Under a benchtop chiller a dust filter slides out sideways, by hand and without tools, to be cleaned. This part carries its mesh and seal. In mm: x along the pull and y across it from the filter's centre, z from the top of the rails' ledges.

- Rails: side walls at y ±84.7; ledges 12 wide and 160 long
- Case floor at z 3.9; the seal on the mesh presses against it
- Stop pin: its face at x -90
- Mesh 146 x 156 x 0.4, 60% open, glued on top
- Seal 142 x 152 outside, 136 x 146 inside, 3 high, to be squeezed by about 0.4
- Cover's side at x 108; bench at z -26
- Pull of about 25 N
- Air flow 0.05 m³/s upwards
- Rinsed in water, wiped with ethanol
- 2,000 a year

A flat frame fits the 3.9 mm between ledge and floor. With 0.91 mm of sheet, 0.4 mm of mesh and a 3 mm seal the stack is 4.3 mm high, which gives the 0.4 mm of squeeze. I choose stainless 304, cut by laser and folded once: it is rinsed often and rubs on the rails, where a coating would wear off.

The frame is 168 mm wide, with 0.7 mm of play at each rail. The corners that enter first are cut back by 6 mm to find the rails.

Two windows of 65 x 146 mm let the air through. With the mesh 60% open, it passes at 0.05 / (0.019 x 0.6) = 4.4 m/s. The 6 mm bar between them supports the mesh, which would otherwise span 136 mm.

At the outer end a tab 120 mm wide is bent down by 7 mm as a grip. It stays 19 mm above the bench and inside the cover's side. Square corners and the laser's sharp edges could cut the fingers that pull the tab or wipe the frame. So the tab's two lower corners and the frame's two corners at this end are rounded to a radius of 3 mm, and all edges, the windows' too, are deburred on both sides before the sheet is folded.

CAD program (OpenSCAD, mm):

```openscad
// Filter frame. All edges are deburred on both sides before folding.

$fn = 96;

LIGHT = 0.91;
FILTER = [180, 168];
FILTER_CORNER = 6;
FILTER_TAB = [120, 7];
FILTER_ROUND = 3;  // radius of the corners at the grip
FILTER_SEAL = [[142, 152, 5], [136, 146, 2]];

eps = 0.01;

x = FILTER[0] / 2;
length = FILTER_SEAL[1][0];
width = FILTER_SEAL[1][1];

// Points of an arc about c, from angle a to angle b.
function arc(c, r, a, b, n = 24) =
    [for (i = [0:n]) c + r * [cos(a + (b - a) * i / n), sin(a + (b - a) * i / n)]];

// Sheet of thickness t, from the middle out to x and then bent down to -drop.
module folded(x, drop, t, width) {
    c = [x - 1.5 * t, -t];  // centre of the bend, with inner radius t
    rotate([90, 0, 0])
        linear_extrude(width, center = true)
            polygon(concat(
                [[0, 0], [0, t]],
                arc(c, 2 * t, 90, 0),
                [[x + t / 2, -drop], [x - t / 2, -drop]],
                arc(c, t, 0, 90)
            ));
}

// Plate with its two corners at -x chamfered, and the two at the tab's end rounded.
module plate() {
    y = FILTER[1] / 2;
    linear_extrude(LIGHT)
        polygon(concat(
            [[-x + FILTER_CORNER, -y]],
            arc([x - 4 - FILTER_ROUND, -y + FILTER_ROUND], FILTER_ROUND, -90, 0),
            arc([x - 4 - FILTER_ROUND, y - FILTER_ROUND], FILTER_ROUND, 0, 90),
            [
                [-x + FILTER_CORNER, y],
                [-x, y - FILTER_CORNER],
                [-x, -y + FILTER_CORNER]
            ]
        ));
}

module rectangle_rounded(size, r) {
    offset(r = r)
        square([size[0] - 2 * r, size[1] - 2 * r], center = true);
}

// Folded sheet, trimmed to the tab's size with its two lower corners rounded.
module tab() {
    intersection() {
        folded(x, FILTER_TAB[1] + 1, LIGHT, FILTER_TAB[0] + 2);
        rotate([90, 0, 90])
            linear_extrude(2 * FILTER[0], center = true)
                rectangle_rounded([FILTER_TAB[0], 2 * FILTER_TAB[1]], FILTER_ROUND);
    }
}

difference() {
    union() {
        plate();
        tab();
    }
    for (side = [-1, 1])
        translate([side * (length / 2 + 3) / 2, 0, -eps])
            linear_extrude(LIGHT + 2 * eps)
                rectangle_rounded([length / 2 - 3, width], 4);
}
```
